A robot's upper arm is a cast aluminium tube whose ends can't be machined accurately. This piece joins its lower end to the shoulder housing so that the arm can be taken off again.

Datum is the tube's end face. Into the tube there is a honed seat of Ø159 mm, 41 mm deep, with six 6 mm radial pin holes, 16 mm in. Toward the housing there is a machined socket of Ø156 mm; its rim is 1 mm from the datum and its floor 17 mm. The socket has 24 radial countersunk holes for M5 screws, 10.2 mm from the datum, 15° apart except one that is 3° off, counterclockwise as seen from the tube; one of the pin holes lies 4.5° beyond it.

Bending reaches 1147 N m at the joint's peak torque. Cables with their plugs pass through the middle: keep at least Ø100 mm open. The tube's joint may be permanent. We build 500 arms a year.

The accuracy that the tube lacks has to sit in this ring, so I turn it from 6061-T6 tube. That expands like the casting, which spares the bond.

The sleeve is Ø158.6 mm, leaving a 0.2 mm epoxy line in the seat, and 39 mm long. Bending loads the bond with 1,147,000 / (π x 79.4²) = 58 N per mm of circumference, or 1.5 MPa. Six pins through the 5 mm sleeve clock and secure it.

The other end is a Ø155.94 mm spigot, 0.06 mm under its socket, that reaches the socket's floor. Here the wall is 12 mm, so the M5 threads are 2.4 diameters deep in aluminium. Each screw takes about 1.2 kN. The odd hole is repeated, so the arm fits one way only.

Inside, a cone leads from the Ø132 mm bore to the thinner sleeve, so plugs don't catch on a step. Threads and pin holes are drilled in a jig.

CAD program (CadQuery, mm):

```python
"""Upper arm root ring."""

import cadquery as cq

SEAM_SLIP = 0.06  # large spigot in its socket
ARM_BOND = 0.4  # epoxy line in a honed seat, on diameter
LEAD_IN = 0.4
SEAM_GAP = 1

# no rubber band: a strap that carries the air hose covers these screws
SPIGOT_D = 156
SEAM_LAP = 16
SEAM_SCREW_D, SEAM_SCREW_COUNT = 5, 24
SEAM_EDGE = 9.2  # from the socket's rim to the screws
ODD_SCREW = 3  # degrees by which one screw of each seam is off the pitch, so that the seam closes one way only

ARM_LAP = 40
ARM_PIN_D, ARM_PIN_COUNT, ARM_PIN_Z = 6, 6, 16  # flush pins clock and secure each bonded lap
END_RING_WALL, END_RING_SLEEVE = 12, 5
ROOT_BORE = 159

spigot = (SPIGOT_D - SEAM_SLIP) / 2
sleeve = (ROOT_BORE - ARM_BOND) / 2
sleeve_bore = sleeve - END_RING_SLEEVE
bore = SPIGOT_D / 2 - END_RING_WALL
z = -SEAM_GAP - SEAM_LAP


def radial(r, angle, z, d, length):
    """A cutter that runs outward from radius r."""
    return (
        cq.Workplane("YZ", origin=(r, 0, z))
        .circle(d / 2)
        .extrude(length)
        .rotate((0, 0, 0), (0, 0, 1), angle)
    )


ring = (
    cq.Workplane("XZ")
    .polyline([
        (bore, z), (spigot, z), (spigot, 0), (sleeve, 1),
        (sleeve, ARM_LAP), (sleeve_bore, ARM_LAP), (sleeve_bore, 12), (bore, 4),
    ])
    .close()
    .revolve(360, (0, 0, 0), (0, 1, 0))
    .faces("<Z or >Z").edges("%CIRCLE").chamfer(LEAD_IN)
)

# seam screws
for k in range(SEAM_SCREW_COUNT):
    angle = 360 * (k + 0.5) / SEAM_SCREW_COUNT + (0 if k else ODD_SCREW)
    ring = ring.cut(radial(bore - 1, angle, -SEAM_GAP - SEAM_EDGE, SEAM_SCREW_D, END_RING_WALL + 2))

# pins
for k in range(ARM_PIN_COUNT):
    angle = 360 * (k + 0.25) / ARM_PIN_COUNT
    ring = ring.cut(radial(sleeve_bore - 1, angle, ARM_PIN_Z, ARM_PIN_D + 0.1, END_RING_SLEEVE + 2))

result = ring
```
